Front of a sealed pan-and-tilt camera for sewers. Datum: centre of the camera housing's front; z runs forward.

- Housing front: 52 × 54 mm, corners R7, opening 36 × 34. A 1 mm O-ring cord lies 1.6 outside the opening. M2 threads at (±10, ±23).
- Zoom camera: 17 mm lens on the axis, reaching z = 5.4. Its two ears, at x = ±15.2, are screwed from behind with M2, 4.4 mm grip, through the LED board.
- LED board: 1.6 mm thick, its front at z = 0, with four LEDs up to 2 mm high at (±12, ±12). Their heat must reach the outside.
- Windows: glass 2.5 mm thick, 23 mm in diameter for the lens and 9 mm for each LED, renewable from the front.
- 0.5 bar of gas inside, 4 m of water outside; knocks against pipe joints.
- 150 a year.

One piece holds the glass, aims the camera and cools the LEDs, so it is 6061 milled from 10 mm plate. A plastic face would hold the heat in.

The back is relieved by 2.5 mm to clear the LEDs, except for two lands at the ears. The LED board is clamped against these lands, so its heat passes into metal, and the same M2 screws carry the camera. Their holes are blind, 5.8 mm deep.

Each window drops into a seat 3 mm deep, so the glass lies 0.5 mm below the face, out of the way of scrapes. Water presses the glass on to its ledge. Gas presses it off, but only with 14 N over 132 mm² of glue at the lens, about 0.11 MPa.

Lens and LED seats come within 0.9 mm of each other. That is thin, but it keeps the lights close to the lens. Counterbored face screws and a 1.5 mm chamfer leave nothing to catch.

The part in OpenSCAD (millimetres):

```openscad
// Camera face.

$fn = 96;

eps = 0.01;
SIDES = [-1, 1];

// M2 screws
PITCH = 0.4;
TAP_DRILL = 1.6;
CLEARANCE = 2.4;
CAP_HEAD = 3.8;

SHELL_X = 26;
SHELL_Z = 27;
SHELL_CORNER = 7;
SHELL_ROOM = [36, 34];
FACE_T = 10;
FACE_RELIEF = 2.5;
LENS_D = 19;
WINDOW_D = 23;
HEAD_LED = 12;
LED_PORT = 7;
LED_WINDOW_D = 9;
FACE_SCREWS = [for (a = SIDES, b = SIDES) [a * 10, b * 23]];
ZOOM_SCREW_X = 15.2;
EDGE_CHAMFER = 1.5;

head_leds = [for (a = SIDES, b = SIDES) [a * HEAD_LED, b * HEAD_LED]];

// Holes sunk from z = 0 down to depth.
module holes(points, d, depth) {
    for (p = points)
        translate([p[0], p[1], -depth])
            cylinder(d = d, h = depth + eps);
}

// Blind threads for screws that go in by grip.
module tapped(points, d, grip) {
    thread = grip + 2 * PITCH;
    holes(points, TAP_DRILL, thread + 1.6 * PITCH);
    holes(points, d, thread);
}

module counterbored(points, depth, sunk) {
    holes(points, CLEARANCE, depth);
    holes(points, CAP_HEAD + 0.5, sunk);
}

// A rectangle with round corners, grown all round.
module rounded(width, height, radius, grow = 0) {
    hull()
        for (a = SIDES, b = SIDES)
            translate([a * (width / 2 - radius), b * (height / 2 - radius)])
                circle(r = radius + grow);
}

module slot(length, width) {
    hull()
        for (s = SIDES)
            translate([s * (length - width) / 2, 0])
                circle(d = width);
}

module shell_line(grow = 1.6) {
    rounded(SHELL_ROOM[0], SHELL_ROOM[1], 6, grow);
}

module blank() {
    hull() {
        linear_extrude(FACE_T - EDGE_CHAMFER)
            rounded(2 * SHELL_X, 2 * SHELL_Z, SHELL_CORNER);
        linear_extrude(FACE_T)
            rounded(2 * SHELL_X, 2 * SHELL_Z, SHELL_CORNER, -EDGE_CHAMFER);
    }
}

module face() {
    difference() {
        blank();

        // room for the LEDs; the board stands on two lands
        translate([0, 0, -eps])
            linear_extrude(FACE_RELIEF + eps)
                difference() {
                    shell_line(-0.5);
                    for (s = SIDES)
                        translate([s * (ZOOM_SCREW_X + 2), 0])
                            slot(9, 5);
                }

        translate([0, 0, FACE_T]) {
            holes([[0, 0]], LENS_D, FACE_T + eps);
            holes([[0, 0]], WINDOW_D + 0.1, 3);
            holes(head_leds, LED_PORT, FACE_T + eps);
            holes(head_leds, LED_WINDOW_D + 0.1, 3);
            counterbored(FACE_SCREWS, FACE_T + eps, 2.2);
        }

        mirror([0, 0, 1])
            tapped([for (s = SIDES) [s * ZOOM_SCREW_X, 0]], 2, 4.4);
    }
}

face();
```
